A quadcopter kit stacks its pack, flight controller, computer and camera on four levels, and one plate should serve them all, 800 a year, with pupils able to see the wiring through it. From its centre it needs M3 holes at (±28, ±20) for the posts, M2.5 at (±24.5, ±29) for the computer, M3 on a 30.5 mm square for a camera mount, and M3 at (±11.5, 24.5) for a socket holder. At one level, propeller discs of 63.5 mm radius turn in its plane about (±82.7, ±82.7), and at another a pack 30 mm wide, lying along y with a payload on top, presses with 110 N in a hard landing.

Seeing the wiring calls for a clear sheet, and hard landings for a tough one, so I use 2 mm polycarbonate. It is routed with its film on, because a laser would brown the edges.

The plate is 65 × 69 mm, just enough to surround the outer holes. Its corners are cut off by 5 mm, which widens the gap to the propellers from 6 to nearly 10 mm.

The pack's 110 N bends the plate between posts 56 mm apart. Through the windows about 39 mm of width is left, and the stress is 1,050 / 26 = 40 MPa, below the sheet's yield near 60 MPa. Seven hexagonal windows of 10 mm save weight in the middle.

The socket holder's bolts sit in the ends of a slot. The slot is repeated on all four sides, so the deck has no front, back or upper face, and pupils cannot fit it the wrong way.

The part in build123d (millimetres):

```python
"""Deck."""

import math
from build123d import *

SHEET = 2                       # frame, legs, decks and guard
PLAY = 0.2                      # added to the width of the routed slots
M3_HOLE = 3.2
M25_HOLE = 2.7
M3_WIDE = M3_HOLE + PLAY
BOARD_PATTERN = 30.5                        # standard square of power boards
STACK_HOLE, COMPUTER_HOLE, SPARE_HOLE = (28, 20), (24.5, 29), 22.5      # the computer's pattern is 49 x 58
DECK, DECK_CHAMFER = (65, 69), 5
DECK_SLOT, DECK_SLOT_AT = 23, 24.5          # slots for M3: between their ends' centres, and from the middle
DECK_HEX_AF, DECK_HEX_PITCH = 10, 13


def polar(r, angle):
    return r * math.cos(math.radians(angle)), r * math.sin(math.radians(angle))


def four(x, y):
    return [(x, y), (-x, y), (-x, -y), (x, -y)]


BOARD_HOLES = four(BOARD_PATTERN / 2, BOARD_PATTERN / 2)

with BuildPart() as deck:
    with BuildSketch() as outline:
        Rectangle(*DECK)
        chamfer(outline.vertices(), DECK_CHAMFER)
        fillet(outline.vertices(), 3)
        with PolarLocations(DECK_SLOT_AT, 4):
            SlotCenterToCenter(DECK_SLOT, M3_WIDE, rotation=90, mode=Mode.SUBTRACT)
        with BuildSketch(mode=Mode.PRIVATE) as window:
            RegularPolygon(DECK_HEX_AF / 2, 6, major_radius=False, rotation=30)
            fillet(window.vertices(), 1)
        with Locations((0, 0), *[polar(DECK_HEX_PITCH, 60 * k) for k in range(6)]):
            add(window.sketch, mode=Mode.SUBTRACT)
    extrude(amount=SHEET)
    with Locations(*four(*STACK_HOLE), *four(SPARE_HOLE, SPARE_HOLE), *BOARD_HOLES):
        Hole(M3_HOLE / 2)
    with Locations(*four(*COMPUTER_HOLE)):
        Hole(M25_HOLE / 2)

result = deck.part
```
